In the lid of a lab instrument, a screw moves a carrier up and down, and the carrier presses a heated plate onto sample tubes with 250 N. The carrier is your part.

Datum: the screw's axis. The screw has a foot 29 mm across that lies under the carrier, with a spigot 25 mm across and 0.5 mm high on it. At the top of the travel, a nut flange 24 mm across and 1.5 mm thick comes down to the spigot and must not meet the carrier.

Four 5 mm posts stand at x = ±27, y = ±18. A spring 9.3 mm outside surrounds each and pushes up on the carrier with a quarter of the load. Two fixed 5 mm guides at x = 0, y = ±47.5 stop rotation against 0.42 N m. Their 8 mm heads are the lower stop. The lid's channel is 116 mm wide inside. Quantity: 1,500 a year.

Everything lies in one plane, so a flat laser-cut plate is enough: 2 mm S355, zinc plated after the screw is welded in.

A rectangle of 70 x 52 mm covers the four springs with over 3 mm to spare. A strip 26 mm wide and 109 mm long reaches out to the guides, with 4 mm radii where it meets the rectangle.

The centre hole is 25.24 mm. It locates the spigot and lets the 24 mm nut flange sink in, which saves 1.5 mm of height. The foot still has a ledge of 1.9 mm all round to weld to.

At the foot's edge, two springs act on a 12.5 mm arm: 125 x 12.5 / (52 x 2² / 6) = 45 MPa.

The post holes are 5.4 mm and the guide holes 5.7 mm, looser so that two guides 95 mm apart do not bind. Each guide takes about 4.4 N.

The model, in CadQuery:

```python
"""Carrier."""

import cadquery as cq

SHEET = 2
PITCH = 9
POSTS = [(i * PITCH, j * PITCH) for i in (-3, 3) for j in (-2, 2)]  # midway between the sample tubes, which stand PITCH apart
GUIDES = [(0, -47.5), (0, 47.5)]
POST_D = 5
SPIGOT_D = 25

p = cq.Workplane("XY").rect(70, 52).extrude(SHEET).edges("|Z").fillet(6)
p = p.union(cq.Workplane("XY").slot2D(109, 26, 90).extrude(SHEET))
p = (
    p.edges("|Z")
    .edges(cq.selectors.BoxSelector((-14, -28, -1), (14, 28, SHEET + 1)))
    .fillet(4)
)
for places, play in ((POSTS, 0.2), (GUIDES, 0.35)):
    p = (
        p.faces(">Z")
        .workplane(origin=(0, 0, 0))
        .pushPoints(places)
        .hole(POST_D + 2 * play)
    )
p = p.faces(">Z").workplane(origin=(0, 0, 0)).hole(SPIGOT_D + 2 * 0.12)

result = p
```
